- Clamps the outer ring of a motor's thrust bearing in its aluminium cap.
- Datum: the bearing's front face. The ring is 32 mm outside and 27 mm inside at that face, the seal lies 0.3 mm behind it, and the bearing goes in from the same side.
- Cap: an M34 × 1 female thread from 1.6 to 5 mm ahead of the datum, with a run-out groove between thread and bearing.
- A lock nut of 25 mm turns inside, over the same 5 mm.
- A rubber-like stop ring is bonded to the front face, which must end 5 mm from the datum.
- Load: 1,130 N away from the bearing when the cylinder pulls, besides the clamping force.
- Tightened from the front with a key. 1,000 a year.

The pull of 1,130 N passes through this ring's thread, and there are only 5 mm to do it in. I turn it from free-cutting steel with the nose out, thread it, part it off, mill the slots in the parted face, and blacken it against rust.

The M34 × 1 thread covers 3.6 mm. About 2.6 mm of it engages fully, which gives some 135 mm² in shear, or 8 MPa. The last 1.4 mm is a plain nose of 31.6 mm. It reaches past the thread's run-out and presses on the outer ring alone.

The 26 mm bore leaves 0.5 mm round the turning lock nut. There is no room for a hexagon, so the front face has two slots in a cross, 3 mm wide and 1.2 deep, for a face key. What remains of that face is flat, for bonding the stop ring.

CAD program (CadQuery, mm):

```python
"""Bearing retainer. z = 0 is its front face; z points toward the bearing, whose front face (the datum) is at z = 5."""

import cadquery as cq

LEAD_IN = 0.5  # chamfer at both ends of the thread
RETAINER_THREAD = 34
RETAINER_BORE = 26
RETAINER_L = 5
RETAINER_NOSE_D = 31.6
RETAINER_NOSE_L = 1.4
RETAINER_SLOT_W = 3
RETAINER_SLOT_DEPTH = 1.2

ring = (
    cq.Workplane("XY")
    .circle(RETAINER_THREAD / 2)
    .extrude(RETAINER_L - RETAINER_NOSE_L)
    .edges("%CIRCLE")
    .chamfer(LEAD_IN)
)
nose = cq.Workplane("XY").circle(RETAINER_NOSE_D / 2).extrude(RETAINER_L)
bore = cq.Workplane("XY").circle(RETAINER_BORE / 2).extrude(RETAINER_L)
ring = ring.union(nose).cut(bore)

# slots for a face key
slot = cq.Workplane("XY").rect(2 * RETAINER_THREAD, RETAINER_SLOT_W).extrude(RETAINER_SLOT_DEPTH)
ring = ring.cut(slot).cut(slot.rotate((0, 0, 0), (0, 0, 1), 90))

result = ring
```
